A wrist motor drives a reducer through one pair of spur gears, 3:1. This is the larger gear, and it must run quietly at 1,330 rpm for three shifts.

Requirements:
- Centre distance 80 mm, to a pinion of module 2 with 20 teeth, 20 mm wide.
- It sits on the reducer's hollow input shaft, 56 mm in diameter with an 8 mm key, against a 64 mm collar. The next gear on that line begins 22 mm from the collar.
- Torque: 28 N m rated, 61 N m peak, in both directions.
- Little backlash, since the robot must repeat within 0.1 mm.
- Oil bath, sealed.
- 400 a year. The shop can cut teeth but has no means to grind them.

Module 2 at 80 mm gives 60 teeth. A width of 18 mm leaves 4 mm to the next gear, and the pinion overlaps it on both sides.

Contact stress decides the steel. The peak tooth force is 61 / 0.06 = 1,020 N, which with load factors gives about 690 MPa on the flanks; at rated torque it is about 470. Tempered 42CrMo4 bears around 770.

Quenching would distort the teeth, and they can't be ground afterwards. So the gear is hobbed to final size in tempered bar and then nitrided against wear, which leaves its form as cut. Each tooth is thinned by only 0.04 mm for backlash.

The bore is 0.04 mm under the shaft's 56 mm, so the gear is pressed on and runs true, with the key as a safeguard. The tooth ends are chamfered by 1 mm to slide into mesh.

CAD program (build123d, mm):

```python
"""A4 wheel."""

import math
from typing import NamedTuple
from build123d import *

PRESS = 0.02
PITCH = {3: 0.5, 4: 0.7, 5: 0.8, 6: 1, 8: 1.25, 10: 1.5, 12: 1.75, 16: 2, 20: 2.5, 24: 3}
CLEAR = {3: 3.4, 4: 4.5, 5: 5.5, 6: 6.6, 8: 9, 10: 11, 12: 13.5, 16: 17.5, 20: 22, 24: 25}
COUNTERBORE = {4: 8, 5: 10, 6: 11, 8: 14, 10: 18, 12: 20}
X, Y, Z = Vector(1, 0, 0), Vector(0, 1, 0), Vector(0, 0, 1)
CUT = Mode.SUBTRACT


def at(origin, out, x_dir=None):
    """A plane whose normal points out of the metal."""
    return Plane(origin, x_dir or (Y if abs(Vector(out).X) > 0.9 else X), out)


def polar(r, angle):
    return r * math.cos(math.radians(angle)), r * math.sin(math.radians(angle))


def evenly(count, start=0):
    return [start + 360 * k / count for k in range(count)]


def on_circle(d, angles):
    return [polar(d / 2, a) for a in angles]


def outline(points, plane=Plane.XY):
    """A polygon; a third number rounds that corner."""
    with BuildSketch(plane) as sketch:
        Polygon(*[p[:2] for p in points], align=None)
        for p in points:
            if len(p) > 2 and p[2]:
                fillet(sketch.vertices().sort_by_distance((*p[:2], 0))[0], p[2])
    return sketch.sketch


def disc(d, plane=Plane.XY, spots=((0, 0),)):
    with BuildSketch(plane) as sketch:
        with Locations(*spots):
            Circle(d / 2)
    return sketch.sketch


def oblong(w, h, r, plane=Plane.XY):
    with BuildSketch(plane) as sketch:
        if r >= min(w, h) / 2:
            SlotOverall(w, h)
        elif r:
            RectangleRounded(w, h, r)
        else:
            Rectangle(w, h)
    return sketch.sketch


def spin(profile, plane=Plane.XY, mode=Mode.ADD):
    """Revolves (radius, height) points about the plane's normal."""
    revolve(outline(profile, Plane(plane.origin, plane.x_dir, -plane.y_dir)), Axis(plane.origin, plane.z_dir), mode=mode)


class Holes(NamedTuple):
    """kind: drilled, reamed or tapped. sink: a counterbore's diameter and depth."""
    name: str
    face: Plane
    spots: list
    d: float
    depth: float
    kind: str = "drilled"
    through: bool = False
    sink: tuple = ()
    above: float = 0
    fine: float = 0
    point: float = 140

    @property
    def pitch(self):
        return self.fine or PITCH[self.d]

    @property
    def drill(self):
        return {"tapped": lambda: round(self.d - self.pitch + 0.01, 1), "reamed": lambda: round(self.d - 0.3, 1), "drilled": lambda: self.d}[self.kind]()

    @property
    def drill_depth(self):
        return self.depth + (0 if self.through or self.kind == "drilled" else 0.5 if self.kind == "reamed" else math.ceil(2.5 * self.pitch))

    @property
    def threads(self):
        ends = [[list(self.face.from_local_coords((*s, z))) for z in (0, -self.depth)] for s in self.spots]
        return [{"male": False, "d": self.d, "pitch": self.pitch, "from": a, "to": b} for a, b in ends]


class Bolts(NamedTuple):
    """Screws through one piece into another. joint: the face between the two, looking toward the heads."""
    name: str
    joint: Plane
    spots: list
    size: int
    grip: float
    length: int
    sunk: float = 0

    def placed(self, place):
        return self._replace(joint=Plane(place * self.joint.location))

    def only(self, picks):
        return self._replace(spots=[self.spots[k] for k in picks])

    def without(self, picks):
        return self._replace(spots=[s for k, s in enumerate(self.spots) if k not in picks])

    def through(self, thickness, length):
        """Longer screws, which also hold a piece under their heads."""
        return self._replace(grip=self.grip + thickness, length=length)

    @property
    def tapped(self):
        return Holes(self.name, self.joint, self.spots, self.size, math.ceil(self.length - self.grip + 1.5 * PITCH[self.size]), "tapped")

    @property
    def clear(self):
        sink = (COUNTERBORE[self.size], self.sunk) if self.sunk else ()
        return Holes(self.name, self.joint.offset(self.grip + self.sunk), self.spots, CLEAR[self.size], self.grip + self.sunk, through=True, sink=sink)

    @property
    def heads(self):
        return [self.joint.location * Pos(*s, self.grip) for s in self.spots]


BACKLASH, SPUR_BACKLASH = 0.1, 0.04  # off each tooth of a bought gear, and of the wrist's spur gears
KEYS = {5: (5, 3), 6: (6, 3.5), 8: (7, 4)}  # DIN 6885, by width: height, depth in the shaft


def tooth_flank(module, teeth, backlash=BACKLASH):
    """An involute of 20 degrees from root to tip, as radii and the tooth's half angles there."""
    pitch_r = module * teeth / 2
    base, tip, root = pitch_r * math.cos(math.radians(20)), pitch_r + module, pitch_r - 1.25 * module
    roll = lambda r: math.sqrt(max(r * r / base ** 2 - 1, 0)) - math.acos(min(base / r, 1))
    return [(r, math.degrees((math.pi * module / 2 - backlash) / (2 * pitch_r) + roll(pitch_r) - roll(r))) for r in (root + (tip - root) * k / 6 for k in range(7))]


def gear_outline(module, teeth, plane=Plane.XY, backlash=BACKLASH):
    """The first tooth lies on +X."""
    flank = tooth_flank(module, teeth, backlash)
    (root, at_root), (tip, at_tip) = flank[0], flank[-1]
    with BuildLine() as tooth:
        Spline([polar(r, -half) for r, half in flank])
        ThreePointArc(polar(tip, -at_tip), (tip, 0), polar(tip, at_tip))
        Spline([polar(r, half) for r, half in flank[::-1]])
        ThreePointArc(polar(root, at_root), polar(root, 180 / teeth), polar(root, 360 / teeth - at_root))
    return plane * Face(Wire([edge.rotate(Axis.Z, a) for a in evenly(teeth) for edge in tooth.edges()]))


def key_top(d, width):
    """From the axis to the floor of a hub's keyway."""
    return d / 2 + KEYS[width][0] - KEYS[width][1] + 0.3


def keyway(d, width, z0, z1):
    extrude(oblong(key_top(d, width), width, 0, at((key_top(d, width) / 2, 0, z0), Z)), z1 - z0, mode=CUT)


SHIELDED = {"A2": "Rotating column-1", "A4": "Neck-1", "A5": "Neck-1"}


class Reducer(NamedTuple):
    name: str
    face: int           # diameters of the carrier, of its spigot and of its bore
    spigot: int
    bore: int
    nose: int           # diameters of the case, from the output end back
    flange: int
    body: int
    gap: int            # depths of the case's end, of both sides of its flange, and of its back
    top: int
    seat: int
    length: int
    case: tuple         # screws: circle, angles, size, length
    output: tuple       # screws: circle, angles, size, grip, length, counterbore
    pins: tuple         # dowels: in the carrier, in the case
    from_behind: bool = False

    @property
    def case_bolts(self):
        pcd, angles, size, length = self.case
        if self.from_behind:
            return Bolts("reducer case screws", at((0, 0, -self.top), -Z), on_circle(pcd, angles), size, self.seat - self.top - size - 1, length, size + 1)
        return Bolts("reducer case screws", at((0, 0, -self.seat), Z), on_circle(pcd, angles), size, self.seat - self.top, length)

    @property
    def output_bolts(self):
        pcd, angles, *screw = self.output
        return Bolts("reducer output screws", Plane.XY, on_circle(pcd, angles), *screw)

    @property
    def dowels(self):
        """Their places in the carrier's face and in the case's flange, each looking out of the piece that it is pressed into."""
        return [Pos(*self.pins[0]) * Rot(180 * (self.name in SHIELDED), 0, 0), *[Pos(*s, -self.seat) * Rot(180, 0, 0) for s in self.pins[1:]]]

    @property
    def ball(self):
        return round(self.face / 18)

    @property
    def races(self):
        """Radius and heights of the two main bearings."""
        return self.face / 2 - 1, (-self.gap - 10 - self.ball / 2, 3 + self.ball / 2 - self.length)

    @property
    def seal(self):
        return self.face, self.face + round(0.55 * (self.nose - self.face)), 7

    @property
    def oring(self):
        """Bore, cord and height of the O-ring on the case's pilot."""
        return (self.nose if self.from_behind else self.body) - 4.8, 3, 6 - self.top if self.from_behind else -self.seat - 6


A4 = Reducer("A4", 184, 80, 56, 202, 238, 198, 3, 42, 61, 97, (219, [a for a in evenly(24, 7.5) if abs(a - 270) > 10], 8, 35), (162, evenly(16, 11.25), 10, 18, 35), ((0, 60), (0, -109.5)))
WRIST_MODULE = 2
WHEEL_TEETH = 60
WHEEL_W = 18


def gear_blank(teeth, bore, width, seat=0):
    """The teeth's ends are chamfered to slide into mesh. With seat: a shoulder between two bearings of that width."""
    tip, a = WRIST_MODULE * (teeth + 2) / 2, bore / 2
    shoulder = [(a, width - seat), (a - 2, width - seat), (a - 2, seat), (a, seat)] if seat else []
    return [(a, 0.5), (a + 0.5, 0), (tip - 1, 0), (tip, 1), (tip, width - 1), (tip - 1, width), (a + 0.5, width), (a, width - 0.5), *shoulder]


def make_gear(teeth, bore, width, key=0, seat=0):
    with BuildPart() as gear:
        spin(gear_blank(teeth, bore, width, seat))
        with BuildPart(mode=CUT):
            extrude(disc(WRIST_MODULE * (teeth + 4)), width)
            extrude(gear_outline(WRIST_MODULE, teeth, backlash=SPUR_BACKLASH), width, mode=CUT)
        if key:
            keyway(bore, key, 0, width)
    return gear.part


A4_WHEEL = (WHEEL_TEETH, A4.bore - 2 * PRESS, WHEEL_W, 8)

result = make_gear(*A4_WHEEL)
```
